In a toy gearbox, this gear takes the drive from the motor round a right angle and passes it on to a spur wheel. Heights count from the motor's axis, distances from this gear's own axis; mm.

- It turns freely on a fixed steel pin, 2 diameter, between a case boss at -4.9 and the next gear at +3.1.
- Motor pinion: 10 spur teeth, module 0.5, 25°, 6 over the tips, lying from 6.4 to 11 out. It turns 3.2 times for one turn of this gear.
- Driven wheel: 30 teeth, module 0.6, 25°, shifted by -0.15, its axis 12 away, from -1.3 to +1.2. It turns once for three turns of this gear.
- The driven wheel's shaft leaves a radius of 9.2.
- A rib in the case stands at -4.7, 7.8 out, under the motor pinion.
- Torque 5.2 mN m at stall; 3,000 rpm free. Greased.
- 40,000 needed yearly.

The ratios set 32 teeth toward the motor and 10 toward the driven wheel. Both go into one acetal moulding, which runs well on a greased steel pin and keeps the two sets of teeth concentric.

The teeth toward the motor stand on the face of a 1.4 mm disc. On a face gear the working angle changes with the radius, so I keep them short, from 7.5 to 8.7 mm out. They are 1.2 mm high and the pinion enters them by 1.0 mm. At stall they carry only 5.2 / 8.1 = 0.64 N.

The small gear runs from -3.2 to +1.7, past both sides of the driven wheel. It is shifted outward by 0.15 to match its mate.

The bore is 7.8 mm long with 0.12 mm of play, which limits tipping; the case rib catches the rest. Three wells in the back sink the gate marks below the faces that may rub.

CAD program (build123d, mm):

```python
"""Crown gear."""

from math import acos, cos, pi, radians, sin, tan
from build123d import *

LEAD_IN = 0.3
PIN_D = 2
MODULE, PRESSURE_ANGLE, BACKLASH = 0.6, radians(25), 0.06
ADDENDUM, WHEEL_ADDENDUM, TIP_CLEARANCE = 1, 1.15, 0.25  # in modules; the wheels' long teeth stay in mesh when the bores' play is taken up
PINION_MODULE, PINION_TEETH, CROWN_TEETH = 0.5, 10, 32
SMALL_TEETH = 10
SHIFT = 0.15
BORE_PLAY = 0.12  # on the diameter, in the greased bore
END_PLAY = 0.1  # the disc stands out so far past its face teeth
GEAR_HUB_D = 4.2
CROWN_FACE = (7.5, 8.7)  # inner and outer radius of the face teeth
CROWN_TIP_Z, CROWN_ROOT_Z, CROWN_BACK_Z = -2, -3.2, -4.6
CROWN_Z = (-4.9, 1.7, 2.9)  # hub end, pinion end, collar end; the motor pinion's thrust keeps the hub on its boss
GATES, GATE_RING_R, GATE_WELL = 3, 4.6, (2, 0.3)  # the gate pips lie in wells in the webs, clear of every thrust face
UP = (Align.CENTER, Align.CENTER, Align.MIN)


def polar(radius, angle):
    return radius * cos(angle), radius * sin(angle)


def plain_bore(diameter, bottom, top):
    """A straight bore with a lead-in at its lower end."""
    with BuildPart() as bore:
        with BuildSketch(Plane.XZ):
            r = diameter / 2
            Polygon((0, bottom), (r + LEAD_IN, bottom), (r, bottom + LEAD_IN), (r, top), (0, top), align=None)
        revolve(axis=Axis.Z)
    return bore.part


def involute(angle):
    return tan(angle) - angle


def half_tooth(teeth, shift, radius, module=MODULE):
    """Half the angle that a tooth takes up at that radius."""
    base = module * teeth / 2 * cos(PRESSURE_ANGLE)
    thickness = module * (pi / 2 + 2 * shift * tan(PRESSURE_ANGLE)) - BACKLASH / 2
    return thickness / (module * teeth) + involute(PRESSURE_ANGLE) - involute(acos(min(base / radius, 1)))


def spur_outline(z, teeth, shift=0, phase=0, module=MODULE):
    """Involute teeth with round roots at height z; a tooth lies on +x, or with phase 0.5 a gap. Wheels are shifted in, their pinions out."""
    pitch = module * teeth / 2
    own, mate = (WHEEL_ADDENDUM if shift < 0 else ADDENDUM), (WHEEL_ADDENDUM if shift > 0 else ADDENDUM)
    low, tip = pitch + module * (shift - mate), pitch + module * (shift + own)
    foot = max(low, pitch * cos(PRESSURE_ANGLE))
    flank = [(r, half_tooth(teeth, shift, r, module)) for r in (foot, (foot + tip) / 2, tip)]
    step = 2 * pi / teeth
    rise = [polar(r, phase * step - half) for r, half in flank]
    fall = [polar(r, phase * step + half) for r, half in reversed(flank)]
    gap = [polar(r, phase * step + angle) for r, angle in ((low, flank[0][1]), (low - module * TIP_CLEARANCE, step / 2), (low, step - flank[0][1]))]
    with BuildLine() as tooth:
        ThreePointArc(*rise)
        Line(rise[-1], fall[0])
        ThreePointArc(*fall)
        ThreePointArc(*gap)
        if low < foot:
            Line(fall[-1], gap[0])
            Line(gap[-1], polar(foot, (phase + 1) * step - flank[0][1]))
    with BuildSketch(Plane.XY.offset(z)) as outline:
        make_face([edge.rotate(Axis.Z, k * 360 / teeth) for k in range(teeth) for edge in tooth.edges()])
    return outline.sketch


def face_tooth_section(radius):
    """A crown tooth at that radius: the rack that the motor pinion rolls on there."""
    rolling = radius * PINION_TEETH / CROWN_TEETH
    angle = acos(PINION_MODULE * PINION_TEETH / 2 * cos(PRESSURE_ANGLE) / rolling)
    half = rolling * (pi / PINION_TEETH - half_tooth(PINION_TEETH, 0, rolling, PINION_MODULE)) - BACKLASH / 2
    root = half - (CROWN_ROOT_Z + rolling) * tan(angle)
    tip = half - (CROWN_TIP_Z + rolling) * tan(max(angle, PRESSURE_ANGLE))
    with BuildSketch(Plane.YZ.offset(radius)) as section:
        Polygon((-root, CROWN_ROOT_Z), (root, CROWN_ROOT_Z), (tip, CROWN_TIP_Z), (-tip, CROWN_TIP_Z), align=None)
    return section.sketch


def gate_wells(z):
    """Wells for a ring of pin gates, in a web's underside at z."""
    with BuildPart() as wells:
        with Locations((0, 0, z)):
            with PolarLocations(GATE_RING_R, GATES):
                Cone(GATE_WELL[0] / 2, GATE_WELL[0] / 2 - GATE_WELL[1], GATE_WELL[1], align=UP)
    return wells.part


hub_end, pinion_end, collar_end = CROWN_Z
with BuildPart() as tooth:
    loft([face_tooth_section(radius) for radius in CROWN_FACE], ruled=True)
with BuildPart() as gear:
    with Locations((0, 0, CROWN_BACK_Z)):
        Cylinder(CROWN_FACE[1] + END_PLAY, CROWN_ROOT_Z - CROWN_BACK_Z, align=UP)
    with PolarLocations(0, CROWN_TEETH, start_angle=180 / CROWN_TEETH):
        add(tooth.part)
    extrude(spur_outline(CROWN_ROOT_Z, SMALL_TEETH, SHIFT, 0.5), pinion_end - CROWN_ROOT_Z, dir=(0, 0, 1))
    with Locations((0, 0, hub_end)):
        Cylinder(GEAR_HUB_D / 2, collar_end - hub_end, align=UP)
    add(gate_wells(CROWN_BACK_Z), mode=Mode.SUBTRACT)
    add(plain_bore(PIN_D + BORE_PLAY, hub_end, collar_end), mode=Mode.SUBTRACT)

result = gear.part
```
